A drone's battery tray hangs between four raked legs, and at each leg a cross bar has to be fixed. This piece makes that connection. With four per aircraft we need 800 a year.

Datum is the point where the axes of leg and bar meet. The leg is a 22 mm round tube that must not be drilled. The bar is 15 mm square and leaves the leg 13.2 degrees off square. Its flats are level and upright, so they are turned 21 degrees about the bar's axis from the plane of leg and bar. Its end face lies 20 mm from the datum, along the bar, and has an M5 thread 11 mm deep in its middle. A separate cap closes round the far side of the leg. Its two M3 x 16 screws run parallel to the plane of leg and bar and square to the leg, 15 mm to either side, and have 7 mm left beyond the leg's middle.

A hard landing spreads the legs and pulls on the bar with about 250 N. The battery adds up to 50 N downward. Mud and spray are normal.

The clamp has to turn a square bar's end through 13.2 degrees onto a round leg, without a hole in the leg.

It is a block of aluminium 6061-T6, 18 mm along the leg and 37 mm wide, with half of a 22 mm seat. It stops 0.4 mm short of the leg's middle, so the cap's screws close on the tube before metal meets metal. Those M3 screws go into threads in the block itself.

The bar's face is milled at 13.2 degrees, 20 mm from the leg's axis, so the bar's end lies flat. The bar's axis meets that face 4.6 mm above the block's middle, so about a sixth of the bar's end overhangs the upper edge, by up to 5 mm. The bar's M5 x 12 button-head screw comes from inside the leg's seat, where a 10 mm recess sinks the head clear of the tube. That leaves 4.5 mm of metal under the head, ample for 250 N. Beside the head, at the block's upper edge, the wall is only 0.6 mm; it carries none of the pull, but must be milled with light cuts. The screw must therefore be tightened before the clamp goes on the leg. Nothing on the face sets the bar's 21 degrees, so a jig must hold the bar and its clamps at that angle meanwhile.

The sides taper towards the bar to save mass. Outline and seat are milled in one set-up, the slanted face in a second. The recess opens the other way, into the seat, and takes a third, tilted 13.2 degrees; the M3 threads, square to the leg, take a fourth.

The part in build123d (millimetres):

```python
"""Leg clamp. Z is the leg's axis; the cross bar is screwed to the slanted face."""

import math
from collections import namedtuple
from build123d import *

ARM_Z = 610
CLEAR = {3: 3.4, 4: 4.5, 5: 5.5, 6: 6.6}
PITCH = {3: 0.5, 4: 0.7, 5: 0.8, 6: 1}
EDGE = 0.5  # a countersink's cone starts this far before the hole's mouth; this part has none
CLAMP_GAP = 0.4  # each half of a split clamp stops this short of the tube's middle
BRACE_R = 250
BRACE_Z = -13
GEAR_D = 22
LEG_ALONG = 172  # places the leg's top on the frame; here it only helps to set the leg's slant
SADDLE_FLOOR = -21
SOCKET_ROOF = 4
KNEE_Z = -118
SKID_X = 282
HEEL_Y = 330
FOAM_D = 42
LEG_CLAMP_H = 18
LEG_CLAMP_W = 37
LEG_CLAMP_SCREW_Y = 15
LEG_CLAMP_FACE = 20
LEG_CLAMP_SEAT = 15.5
LEG_CAP_EAR = 9
BAR_W = 15
X = Vector(1, 0, 0)
Z = Vector(0, 0, 1)
BOTH = (1, -1)
LOW = (Align.CENTER, Align.CENTER, Align.MIN)
BRACE_WAY = Vector(-math.sin(math.radians(30)), math.cos(math.radians(30)), 0)
SOCKET_Z = BRACE_Z + SADDLE_FLOOR
GEAR_TOP_Z = SOCKET_Z - SOCKET_ROOF
SKID_Z = FOAM_D / 2 - ARM_Z
LEG_TOP = X * BRACE_R + BRACE_WAY * LEG_ALONG + Z * GEAR_TOP_Z
KNEE, HEEL = Vector(LEG_TOP.X, LEG_TOP.Y, KNEE_Z), Vector(SKID_X, HEEL_Y, SKID_Z)
LEG_WAY = (HEEL - KNEE).normalized()
BAR_SLANT = math.degrees(math.asin(LEG_WAY.X))
BAR_WAY = X.rotate(Axis.Y, -BAR_SLANT)  # the cross bar, as the leg clamp sees it
Bore = namedtuple("Bore", "at along d depth kind core sink", defaults=("plain", 0, 0))


def drill(bores):
    """Cuts the holes from the part that is being built."""
    for b in bores:
        with Locations(Plane(b.at, z_dir=b.along)):
            Cylinder(b.d / 2, b.depth, align=LOW, mode=Mode.SUBTRACT)
            if b.core:
                Cylinder((b.d - PITCH[b.d]) / 2, b.core, align=LOW, mode=Mode.SUBTRACT)
        if b.sink:
            with Locations(Plane(Vector(b.at) - b.along * EDGE, z_dir=b.along)):
                Cone(b.sink / 2 + EDGE, 0, b.sink / 2 + EDGE, align=LOW, mode=Mode.SUBTRACT)


LEG_CLAMP_HOLES = [Bore(Vector(0, s * LEG_CLAMP_SCREW_Y, 0), X, 3, LEG_CLAMP_FACE, "tap") for s in BOTH]
LEG_CLAMP_SINK_D = 10


def leg_clamp_plan():
    with BuildSketch(mode=Mode.PRIVATE) as plan:
        half = [(CLAMP_GAP, LEG_CLAMP_W / 2), (LEG_CAP_EAR, LEG_CLAMP_W / 2), (LEG_CLAMP_FACE + 3, BAR_W / 2 + 1)]
        Polygon(*[(x, -y) for x, y in half], *half[::-1], align=None)
        Circle(GEAR_D / 2, mode=Mode.SUBTRACT)
    return plan.sketch


with BuildPart() as part:
    extrude(leg_clamp_plan(), LEG_CLAMP_H / 2, both=True)
    split(bisect_by=Plane(BAR_WAY * LEG_CLAMP_FACE, z_dir=BAR_WAY), keep=Keep.BOTTOM)
    drill([Bore(Vector(), BAR_WAY, LEG_CLAMP_SINK_D, LEG_CLAMP_SEAT), Bore(Vector(), BAR_WAY, CLEAR[5], LEG_CLAMP_FACE + 1), *LEG_CLAMP_HOLES])

result = part.part
```
